This shaft turns a valve's plastic rotor and presses it forward. z = 0 is the rotor's back, front positive; angles counterclockwise from the right; mm.

- Rotor: 20.9 across, 5 thick; four tabs 4.96 wide, out to 27 across, at 30°, 150°, 225° and 330°, their roots rounded 1. It must be walled in, and come out with a hook.
- Lip seal for a 28 shaft, z −7.5 to −3.5; it slides off forwards.
- Ball bearing, bore 20, z −17 to −10.
- Thrust bearing, bore 12, pushing at z −17.5 with 2 kN; disc springs behind it, bore 12.2.
- Bush, bore 12, z −50.7 to −38.7.
- A 4 mm cross pin at z −59.5 drives it with up to 5.4 N m; parallel to the 90° line, 1 off the axis toward 0°.
- Another shaft begins at z −65.5.
- Leaking solvents reach the head.
- 150 a year.

Stainless 316 suits the leaks, and nearly every surface is round, so I turn the stem and grind its journals in one holding to keep them true.

The head is a cup 21 mm across and 4.5 mm deep. It walls in the rotor but leaves 0.5 mm standing out to seal and wear. Four 5 mm slots take the tabs and flare inward to clear their rounded roots. Two notches, 1 mm deeper than the cup, let a hook under the rotor. The head is 27.5 mm across, less than the 28 mm seal track, so the seal slides off over it.

The thrust bearing pushes on a shoulder of about 182 mm², so 2 kN make 11 MPa. The shank runs in the bush with 0.04 mm of play. At the pin's hole, its weakest section, 5.4 N m make some 22 MPa before the hole's stress concentration. The shank ends 1 mm short of the next shaft.

The part in FreeCAD (millimetres):

```python
"""Stem. +z is to the front; the rotor's back, the brief's z = 0, lies here at z = -11."""

import math
import FreeCAD as App
import Part
from FreeCAD import Vector

LAND_Z = -6
ROTOR_D = 21
ROTOR_T = 5
TAB_W = 5
TAB_ANGLES = (30, 150, 225, 330)  # no two gaps are alike, so the rotor goes in neither turned nor upside down
CUP_D, CUP_DEPTH, SLOT_FLARE = 27.5, 4.5, 2  # the stem's head walls the rotor in, and passes through the seal
PRY_W, PRY_R, PRY_DEPTH, PRY_ANGLES = 4, 10, 1, (90, 270)  # notches that let a hook under the rotor's rim
SEAL_ID = 28
TRACK_Z, TRACK_L = -13.5, 7  # where the seal runs on the stem
BEARING_ID = 20
BEARING_W = 7
BEARING_Z = -28
BEARING_SHOULDER_D = 22
STEM_D, SHOULDER_Z, THRUST_SEAT_L, STEM_END_Z, CENTRE_HOLE_L = 12, -28.5, 4, -75.5, 2.5
CROSS_PIN_D = 4
CROSS_PIN_Z = -70.5
CROSS_PIN_OFFSET = 1  # the pin lies beside the axis, so the part that drives it goes on one way only
RUN_PLAY = 0.04
GRIP, PIN_GRIP = 0.01, 0.02  # on a bearing's seat, k6; off the hole of a pressed pin
LEAD_IN, EDGE = 0.5, 0.3  # chamfers
ROTOR_Z = LAND_Z - ROTOR_T


def turned(shape, angles):
    return [shape.rotated(Vector(0, 0, 0), Vector(0, 0, 1), a) for a in angles]


def half_section(points):
    """The section of a turned piece, from (radius, z) points."""
    corners = [Vector(r, 0, z) for r, z in points]
    return Part.Face(Part.makePolygon(corners + corners[:1]))


STEM_CUP = [(ROTOR_D / 2 + EDGE, ROTOR_Z + CUP_DEPTH), (ROTOR_D / 2, ROTOR_Z + CUP_DEPTH - EDGE), (ROTOR_D / 2, ROTOR_Z)]
STEM_HEAD = [(CUP_D / 2 - EDGE, ROTOR_Z + CUP_DEPTH), (CUP_D / 2, ROTOR_Z + CUP_DEPTH - EDGE), (CUP_D / 2, TRACK_Z + 2 * LEAD_IN)]
STEM_SHANK = [((STEM_D - RUN_PLAY) / 2 - LEAD_IN, STEM_END_Z), ((STEM_D - RUN_PLAY) / 2, STEM_END_Z + LEAD_IN),
              ((STEM_D - RUN_PLAY) / 2, SHOULDER_Z - THRUST_SEAT_L - LEAD_IN), ((STEM_D + GRIP) / 2, SHOULDER_Z - THRUST_SEAT_L),
              ((STEM_D + GRIP) / 2, SHOULDER_Z), (BEARING_ID / 2 - EDGE, SHOULDER_Z), ((BEARING_ID + GRIP) / 2, SHOULDER_Z + EDGE),
              ((BEARING_ID + GRIP) / 2, BEARING_Z + BEARING_W), (BEARING_SHOULDER_D / 2, BEARING_Z + BEARING_W),
              (BEARING_SHOULDER_D / 2, TRACK_Z - TRACK_L), (SEAL_ID / 2 - EDGE, TRACK_Z - TRACK_L), (SEAL_ID / 2, TRACK_Z - TRACK_L + EDGE),
              (SEAL_ID / 2, TRACK_Z)]  # from the tail: bush journal, thrust seat, bearing seat, seal track
TAB_FLANK = [(SEAL_ID / 2, TAB_W / 2), (ROTOR_D / 2 + LEAD_IN, TAB_W / 2),
             (ROTOR_D / 2 + LEAD_IN - SLOT_FLARE, TAB_W / 2 + SLOT_FLARE)]  # of a slot along +x; the flare clears the tab's root

centre_hole = [(0, STEM_END_Z + CENTRE_HOLE_L), (CENTRE_HOLE_L * math.tan(math.radians(30)), STEM_END_Z)]
section = half_section([*centre_hole, *STEM_SHANK, *STEM_HEAD[::-1], *STEM_CUP, (0, ROTOR_Z)])
section.rotate(Vector(0, 0, 0), Vector(0, 0, 1), TAB_ANGLES[0])  # so the seam of the cup's wall falls in a slot
stem = section.revolve(Vector(0, 0, 0), Vector(0, 0, 1), 360)

# slots for the rotor's tabs
outline = [Vector(x, y, ROTOR_Z) for x, y in TAB_FLANK + [(x, -y) for x, y in TAB_FLANK[::-1]]]
slot = Part.Face(Part.makePolygon(outline + outline[:1])).extrude(Vector(0, 0, CUP_DEPTH))

# pry notches
pry_z = ROTOR_Z - PRY_DEPTH
start = Vector(PRY_R + PRY_W / 2, -PRY_W / 2, pry_z)
end = Vector(PRY_R + PRY_W / 2, PRY_W / 2, pry_z)
nose = Part.Arc(start, Vector(PRY_R, 0, pry_z), end).toShape()
sides = Part.makePolygon([end, Vector(CUP_D, PRY_W / 2, pry_z), Vector(CUP_D, -PRY_W / 2, pry_z), start])
notch = Part.Face(Part.Wire([nose, *sides.Edges])).extrude(Vector(0, 0, CUP_DEPTH + PRY_DEPTH))

cross_pin_hole = Part.makeCylinder((CROSS_PIN_D - PIN_GRIP) / 2, STEM_D,
                                   Vector(CROSS_PIN_OFFSET, -STEM_D / 2, CROSS_PIN_Z), Vector(0, 1, 0))

for tool in [*turned(slot, TAB_ANGLES), *turned(notch, PRY_ANGLES), cross_pin_hole]:
    stem = stem.cut(tool)

result = stem.removeSplitter()
Part.show(result)
```
